- Keeps a mains supply's live parts from the earthed steel case around it, and from anything poked through the rear vent.
- Datum: supply centre, on the floor's inner face; x along the supply, y forward.
- The supply's board is 101.6 x 50.8, with its underside 5 above the floor, on four standoffs 5.4 across at x ±47.6, y ±22.2.
- The rear wall's inner face is at y -30. A screw collar stands out of it to y -28.9, at x 19.5. Its M3 screw, driven later, ends at y -28, with its lower side 34.1 above the floor.
- The vent covers heights 2.5 to 30.5, from x -257, far beyond the supply's left end, to x 41, and must still pass air. The largest straight pin it admits is 3.5 thick.
- Fitted by hand before the supply, with no curing. Flame class V0.
- 30,000 a year.

Floor and vent meet at one edge, so one folded sheet guards both. It is 0.5 mm polycarbonate of class V0, cut with a steel-rule die and folded hot. An adhesive back holds it to the floor at once.

The floor part is 112 mm long, about 5 mm beyond the supply at each end. Its 6 mm holes drop over the standoffs with 0.3 mm all round and locate it.

The wall's rear face is at y -28.5, which leaves 0.4 mm to the screw collar and 2.6 mm between the wall and the supply's board. It stands 34 mm high, 3.5 mm above the vent and 0.1 mm under the collar's screw. If it is cut slightly tall, the screw's tip can push its edge forward, to 2.1 mm from the supply's board, which does no harm.

The wall is whole. Air slots in it, even 3 mm wide, would stop only pins of 3 to 3.5 mm, and leave the live parts within reach of all thinner ones. The vent stays open to the left of the wall, over 201 of its 298 mm, where only the supply's 12 V end is near. The supply's temperature must be measured in the closed case.

CAD program (FreeCAD, mm):

```python
"""Insulator."""

import FreeCAD as App
import Part
from FreeCAD import Vector

SUPPLY_HOLES = (95.25, 44.45)
SUPPLY_MOUNTS = [(i * SUPPLY_HOLES[0] / 2, j * SUPPLY_HOLES[1] / 2) for i in (-1, 1) for j in (-1, 1)]
INSULATOR, INSULATOR_T, INSULATOR_HOLE = (112, 56, 34), 0.5, 6  # its wall stands between the rear vent and the live parts

length, depth, wall = INSULATOR


def edge_at(shape, point):
    return min(shape.Edges, key=lambda e: e.CenterOfMass.distanceToPoint(point))


profile = [
    Vector(-length / 2, y, z)
    for y, z in [
        (depth / 2, 0),
        (-depth / 2 - INSULATOR_T, 0),
        (-depth / 2 - INSULATOR_T, wall),
        (-depth / 2, wall),
        (-depth / 2, INSULATOR_T),
        (depth / 2, INSULATOR_T),
    ]
]
sheet = Part.Face(Part.makePolygon(profile + profile[:1])).extrude(Vector(length, 0, 0))
sheet = sheet.makeFillet(INSULATOR_T, [edge_at(sheet, Vector(0, -depth / 2, INSULATOR_T))])
sheet = sheet.makeFillet(2 * INSULATOR_T, [edge_at(sheet, Vector(0, -depth / 2 - INSULATOR_T, 0))])

holes = [Part.makeCylinder(INSULATOR_HOLE / 2, INSULATOR_T, Vector(x, y, 0)) for x, y in SUPPLY_MOUNTS]

result = sheet.cut(holes)
Part.show(result)
```
